When a drone is packed, four of its arms swing in and must be held by something they snap into. No latch, no tools: push to stow, pull to free.

The arm is a carbon tube of 35 mm diameter; take its stowed axis as datum. Behind it, 21.6 mm from the axis, stands the flat face of a post, 20 mm wide. It starts 3 mm below the axis and runs downwards. Two tapping screws of 2.9 mm come through the post from behind, 13 mm below the axis and 9 mm apart, and stand 8 mm out of its face. The tube arrives square to that face. At the two rear arms all this is mounted upside down.

The arm's weight pulls with up to 12 N. We want about three times that before it lets go, but still an easy pull for one hand. It must not scratch the tube, and it is used daily in cold and heat. 400 a year.

Snapping calls for a springy jaw, so I choose glass-filled nylon, PA6-GF30. It is not kind to carbon, though: profiling leaves cut glass fibres in the bore, and a sharp tip on the hook would drag over the tube every day and scratch it. So the tip has a radius of 1 mm, and the bore's other edges, pilot holes included, are broken by hand, 0.3 mm. The fibres would still scratch bare carbon. I therefore ask the arm tube's designer for a band of polyester tape round the tube where it snaps in, 0.1 mm thick and 30 mm wide, renewed when worn. The radius takes 0.1 mm off the hook's grip, and the tape gives it back. The clip is a C with a 4 mm wall and 0.1 mm of play round the bare tube. The tape fills that play, and the open jaw gives way if the fit is tight.

Only the upper jaw hooks over. Its tip lies 3.6 mm inside the taped tube's outline, so it must spring by that much. I estimate about 40 N to pull the tube out, still to be tested. A sloping lip beyond the hook leads the tube in. The lower side stops just short of the tube's lowest point, so it steadies the arm without gripping it.

A solid heel fills the corner between ring and post and takes the screws. The 2.3 mm pilot holes run through to the bore, but the screws enter only 8 mm and stop short of the tube.

The side view is the same over the whole 20 mm width, so it is profiled from plate. At 400 a year that avoids a mould.

The model, in build123d:

```python
"""Arm clip. The stowed tube's axis is z; y points up, and x out of the jaw, away from the post."""

from math import acos, atan2, cos, hypot, radians, sin
from build123d import *

TUBE_D = 35
CLIP_W = 20
CLIP_T = 4
CLIP_PLAY = 0.1
CLIP_HOOK = 52
CLIP_LIP = 24
CLIP_TIP_R = 1
CLIP_BACK = -TUBE_D / 2 - CLIP_PLAY - CLIP_T
CLIP_HEEL = -17
CLIP_PILOT = 12
CLIP_SCREW = (-13, 4.5)
TAPPING_PILOT = 2.3


def polar(r, angle, z=0):
    return Vector(r * cos(radians(angle)), r * sin(radians(angle)), z)


def outline(points, radius=0):
    """A polygon; radius rounds all its corners, and a third number in a point rounds that one."""
    area = sum(a[0] * b[1] - a[1] * b[0] for a, b in zip(points, [*points[1:], points[0]]))
    with BuildSketch() as sketch:
        Polygon(*[p[:2] for p in points[:: 1 if area > 0 else -1]], align=None)
        for x, y, *own in points:
            if r := own[0] if own else radius:
                fillet(sketch.vertices().sort_by_distance((x, y, 0))[0], r)
    return sketch.sketch


def rod(d, start, end):
    way = Vector(end) - Vector(start)
    return Solid.make_cylinder(d / 2, way.length, Plane(start, z_dir=way))


def tangent(point, centre, radius, turn):
    """Where a line from point touches a circle."""
    x, y = point[0] - centre[0], point[1] - centre[1]
    angle = atan2(y, x) + turn * acos(radius / hypot(x, y))
    return centre[0] + radius * cos(angle), centre[1] + radius * sin(angle)


inner, outer = TUBE_D / 2 + CLIP_PLAY, -CLIP_BACK
hook, heel = tuple(polar(inner, CLIP_HOOK))[:2], (CLIP_BACK, CLIP_HEEL)
with BuildPart() as clip:
    with BuildSketch() as side:
        Circle(outer)
        add(outline([(0, outer), hook, (CLIP_LIP, inner), (CLIP_LIP, inner + 3)]))  # the lip leads the tube in
        add(outline([(0, 0), (CLIP_BACK, 0), heel, tangent(heel, (0, 0), outer, 1)]))
        Circle(inner, mode=Mode.SUBTRACT)
        add(outline([(-3, 0), (-3, -2 * outer), (2 * outer, -2 * outer), (2 * outer, inner), (CLIP_LIP, inner), hook]), mode=Mode.SUBTRACT)
        # the tip drags over the tube; the bore's other edges are broken by hand, 0.3
        fillet(side.vertices().sort_by_distance((*hook, 0))[0], CLIP_TIP_R)
    extrude(amount=CLIP_W / 2, both=True)
    for z in (-CLIP_SCREW[1], CLIP_SCREW[1]):  # pilot holes
        add(rod(TAPPING_PILOT, (CLIP_BACK, CLIP_SCREW[0], z), (CLIP_BACK + CLIP_PILOT, CLIP_SCREW[0], z)), mode=Mode.SUBTRACT)

result = clip.part
```
